- Job: carries the fuel tank of a small UAV, 5 kg when full, at up to 4 g (about 200 N).
- Datum: rear face of the front bulkhead, on the centreline; distances run aft.
- The rear bulkhead's face is at 278.
- Side plates, 3 thick, have inner faces at ±90.5. Each has slots 20.2 long and 4.2 high, centred at 25 and 255.
- Tank: 264 long, 162 wide, from 3 to 267. Two straps, 20 wide, go round tank and floor.
- Landing-gear plate: touches the floor's underside from 88 to 208. Four nut flanges, 19 across, stand 1.2 above it at 148 aft, ±12 and ±58 from the centreline.
- Two 5 mm fuel hoses pass down near 270 aft, 26 and 50 right of the centreline.
- Spilt petrol is likely. 12 a year.

Two hundred newtons spread over a floor that also rests on the gear plate is a light load. Laser-cut 4 mm plywood is enough, and it fits the slots given. Four tabs, 20 mm wide, lock it between the side plates before bonding.

The straps pass under the floor, so they must miss the gear plate. I put them at 62 and 230 mm aft, where their 22 mm slots end 15 and 11 mm clear of it. The slots start at the tank's sides, 81 mm out, so the straps pull straight down.

An 80 × 144 mm opening clears the nut flanges, and the tank sits flat. A notch 18 mm deep and 44 mm wide in the rear edge lets both hoses through. Two more openings, at the straps, save weight. The floor is varnished against petrol.

The gear plate closes the middle opening from below; without a way out, this basin would hold about 45 ml of spilt petrol under the tank. So a drain slot 6 mm wide runs on the centreline, from this opening's front edge at 108 mm aft into the front strap opening at 82, and petrol runs off the plate's front edge at 88. The slot cuts the strip between the two openings in half, but both halves rest on the gear plate.

The model, in build123d:

```python
"""Tank floor.

x runs forward and y to the left; the brief's datum is at x = -170, and the floor's underside at z = 0.
"""

from build123d import *

LEFT, RIGHT = 1, -1
SIDES = {LEFT: "Left", RIGHT: "Right"}
BOND = 0.2
FIT = 0.1  # play a side of a tab in its slot
POD_HALF = 95
POD_WALL = 1.3
FILLER, VENT = (-438, -50), (-438, -26)  # x and y of the two fuel hoses' fittings, in the belly under the floor
BULKHEAD_T = 6
DOUBLER_T = 3
DECK_T = 4
TANK_BULKHEAD_X = -170
MAIN_BULKHEAD_X = -454
DOUBLER_Y = POD_HALF - POD_WALL - BOND - DOUBLER_T
TAB = 20
TANK_FLOOR_TABS = (-195, -425)
MAIN_X = -318
TANK = (264, 162, 155)
TANK_STRAPS_X = (-232, -400)
STRAP_W = 20


def window(xs, ys, radius=0, mode=Mode.SUBTRACT):
    """A rectangle between these limits in the sketch that is being drawn."""
    with Locations((sum(xs) / 2, sum(ys) / 2)):
        size = abs(xs[1] - xs[0]), abs(ys[1] - ys[0])
        RectangleRounded(*size, radius, mode=mode) if radius else Rectangle(*size, mode=mode)


def about(middle, width):
    return middle - width / 2, middle + width / 2


def plate(sketch, thickness):
    with BuildPart() as part:
        extrude(sketch.sketch, thickness, dir=(0, 0, 1))
    return part.part


def floor_tabs(tabs):
    for x in tabs:
        window(about(x, TAB), about(0, 2 * (DOUBLER_Y + DOUBLER_T)), mode=Mode.ADD)


with BuildSketch() as outline:
    window((MAIN_BULKHEAD_X + BULKHEAD_T, TANK_BULKHEAD_X), about(0, 2 * (DOUBLER_Y - FIT)), mode=Mode.ADD)
    floor_tabs(TANK_FLOOR_TABS)
    window(about(MAIN_X, 80), (-72, 72), 14)
    window((MAIN_X, TANK_STRAPS_X[0]), about(0, 6))  # drains spilt petrol past the gear plate's front edge
    window((MAIN_BULKHEAD_X - 6, FILLER[0] + 8), (FILLER[1] - 10, VENT[1] + 10), 4)
    for x in TANK_STRAPS_X:
        window(about(x, 40), (-52, 52), 14)
        for side in SIDES:
            window(about(x, STRAP_W + 2), (side * TANK[1] / 2, side * (TANK[1] / 2 + 4)))

result = plate(outline, DECK_T)
```
